On a small tracked robot, a toothed belt runs round each flipper. This wheel drives the belt at the flipper's root.

- Shaft: a hexagon 32 mm across flats, its corners turned to 35 mm. The wheel has 18.4 mm between a shoulder and a circlip.
- Belt: 30 mm wide. The inside of its band lies at 75.8 mm radius. Its teeth, about 12.9 mm apart at the cords' radius of 76 mm, are 2.5 high, 5.2 wide at the root and 2.6 at the tip. A middle rib, 4 wide and 5 high, keeps it in line.
- Torque: 9 N m at peak.
- It meets kerbs and stair edges with half of a 15 kg robot on it, and should give a little.
- Mud, grit and water.
- 500 a year.

I mould the wheel in PA12, which is tough and lets thin spokes flex. Twenty-four curved spokes, 1.8 mm thick, join the hub to a rim 15 mm deep. They sweep 13 degrees on their way out but bow only 0.45 mm in a length of 39 mm, so they take light loads almost as straight struts, and give only when a hard knock buckles them. The rim is two thin skins joined by a web and ribs, which hardly sink. The hub, 3.9 mm thick at the hexagon's flats, and the cogs, 3.6 mm with the skin under them, will sink a little.

The peak torque sets the spokes' thickness. Their line passes 6.7 mm from the axis, so when the torque compresses them, each carries 9000 / (24 x 6.7) = 56 N. With a mean thickness of 1.66 mm after draft, a spoke with both ends fixed buckles at about 195 N in wet PA12 (1100 MPa), less for its bow. A spoke 1.3 mm thick, with a mean of 1.16 mm, would buckle at about 67 N, which leaves too little for the bow, and in soaked PA6 (700 MPa) at 42 N. The spokes' corners at hub and rim have radii of 0.5 mm, as they would crack there if they were sharp. Spokes of 1.8 mm are ample for the torque but give less to a knock than thinner ones, and a trial on a kerb, with wheels of PA12, must show whether that is enough.

The belt's tooth tips run on the tread at 73.3 mm radius. Between them stand 37 cogs, 2.2 high, which stop 0.3 mm short of the band. A channel 5 wide and 3 deep takes the rib with 0.5 mm under it.

The wheel is 18 mm wide, leaving 0.4 mm end play, and its hexagon has 0.2 mm play. Spoke openings and bore taper both ways from the middle plane, so two mould halves release them. The rib's channel lies across that draw and needs slides.

PA6, the commoner nylon, is wrong for long spells in water. Soaked through, it grows by about 2%: the width would gain 0.4 mm, which uses up the end play, and the tread would gain 1.5 mm in radius, which the belt's cords cannot follow. PA12 grows by less than 0.5%: the width gains less than 0.1 mm, and the tread less than 0.4 mm in radius, so the belt's tension is checked again after the first weeks in the wet.

CAD program (CadQuery, mm):

```python
"""Flipper wheel, moulded in PA12."""

import math
import cadquery as cq

BAND = 2
BELT_TOOTH = 2.5
FLIP_R = 77.8
DRAFT = 0.6
SPOKES, SPOKE_T, SPOKE_SWEEP, SPOKE_DRAFT, SPOKE_CORNER = 24, 1.8, 13, 0.9, 0.5
RIM_T, RIM_DEPTH, WEB_T, RIB_T = 1.4, 15, 1.3, 1.3
CHANNEL_B, CHANNEL_H = 5, 3
FLIP_WHEEL_B = 18
FLIP_COGS = 37
COG_H = 2.2
COG_ROOT = 7.6
COG_TIP = 5.6
HEX_AF = 32
HEX_D = 35
WHEEL_PLAY = 0.2
WHEEL_HUB_R = 20


def polar(r, angle):
    return r * math.cos(math.radians(angle)), r * math.sin(math.radians(angle))


def outline_of(*runs):
    """A closed wire from runs of two points (a line) or three (an arc)."""
    return cq.Wire.assembleEdges(
        [
            cq.Edge.makeLine(*map(cq.Vector, p)) if len(p) == 2 else cq.Edge.makeThreePointArc(*map(cq.Vector, p))
            for p in runs
        ]
    )


def wheel_hexagon(play=0):
    """A hexagon with its corners rounded off by a circle."""
    r = (HEX_D + play) / 2
    half = math.degrees(math.acos((HEX_AF + play) / (HEX_D + play)))
    runs = []
    for a in range(30, 390, 60):
        start, end = polar(r, a - half), polar(r, a + half)
        runs += [(start, end), (end, polar(r, a + 30), polar(r, a + 60 - half))]
    return outline_of(*runs)


def lofted(sections):
    """A drafted solid through (outline, z) sections."""
    return cq.Solid.makeLoft([wire.moved(cq.Location(cq.Vector(0, 0, z))) for wire, z in sections], True)


first_cog = 180 / FLIP_COGS

r, h = FLIP_R - BAND - BELT_TOOTH, FLIP_WHEEL_B / 2
slope = math.tan(math.radians(DRAFT))
loss, inner, floor = h * slope, r - RIM_DEPTH, r - CHANNEL_H
hub = WHEEL_HUB_R
step, groove = 360 / SPOKES, CHANNEL_B / 2


def tread(t):
    runs = []
    for k in range(FLIP_COGS):
        a = first_cog + k * 360 / FLIP_COGS
        root = math.degrees((COG_ROOT / 2 - t) / r)
        tip = math.degrees((COG_TIP / 2 - t) / (r + COG_H))
        p = [
            polar(r - t, a - root),
            polar(r + COG_H - t, a - tip),
            polar(r + COG_H - t, a + tip),
            polar(r - t, a + root),
            polar(r - t, a + 180 / FLIP_COGS),
            polar(r - t, a + 360 / FLIP_COGS - root),
        ]
        runs += [p[:2], p[1:3], p[2:4], p[3:]]
    return outline_of(*runs)


def cell(spine, t, thick):
    """The opening between two neighbouring spokes or ribs of this thickness, each of which follows the (radius, angle) spine."""
    spine = [(spine[0][0] - t, spine[0][1]), *spine[1:-1], (spine[-1][0] + t, spine[-1][1])]
    a, b = (
        [polar(x, angle + turn + way * math.degrees((thick / 2 - t) / x)) for x, angle in spine]
        for turn, way in ((0, 1), (step, -1))
    )
    foot, head = (polar(x, angle + step / 2) for x, angle in (spine[0], spine[-1]))
    return outline_of(a, (a[-1], head, b[-1]), b[::-1], (b[0], foot, a[0]))


def rounded(wire, radius):
    face = cq.Face.makeFromWires(wire)
    return face.fillet2D(radius, face.Vertices()).outerWire()


spoke = [(hub, 0), ((hub + inner) / 2, SPOKE_SWEEP * 0.8), (inner, SPOKE_SWEEP)]
openings = [(cell(spoke, abs(z) * math.tan(math.radians(SPOKE_DRAFT)), SPOKE_T), z) for z in (-h - 1, 0, h + 1)]
window = lofted([(rounded(wire, SPOKE_CORNER), z) for wire, z in openings])  # the spokes would crack at sharp corners
pockets = [
    lofted(
        [
            (cell([(inner + RIM_T, SPOKE_SWEEP), (x, SPOKE_SWEEP)], z * slope, RIB_T), way * z)
            for x, z in (
                (floor - RIM_T, WEB_T / 2),
                (floor - RIM_T, groove + 0.8),
                (r - RIM_T, groove + RIM_T + 0.6),
                (r - RIM_T, h + 1),
            )
        ]
    )
    for way in (1, -1)
]
treads = [lofted([(tread(0), way * groove), (tread(loss), way * h)]) for way in (1, -1)]
bore = lofted([(wheel_hexagon(WHEEL_PLAY + 2 * abs(z) * slope), z) for z in (-h - 1, 0, h + 1)])
cutters = [
    tool.rotate(cq.Vector(0, 0, 0), cq.Vector(0, 0, 1), k * step)
    for k in range(SPOKES)
    for tool in (window, *pockets)
]

result = (
    cq.Workplane("XY")
    .cylinder(CHANNEL_B, floor)
    .union(cq.Workplane("XY").newObject(treads), clean=False)
    .cut(cq.Workplane(obj=bore), clean=False)
    .cut(cq.Workplane("XY").newObject(cutters), clean=False)
)
```
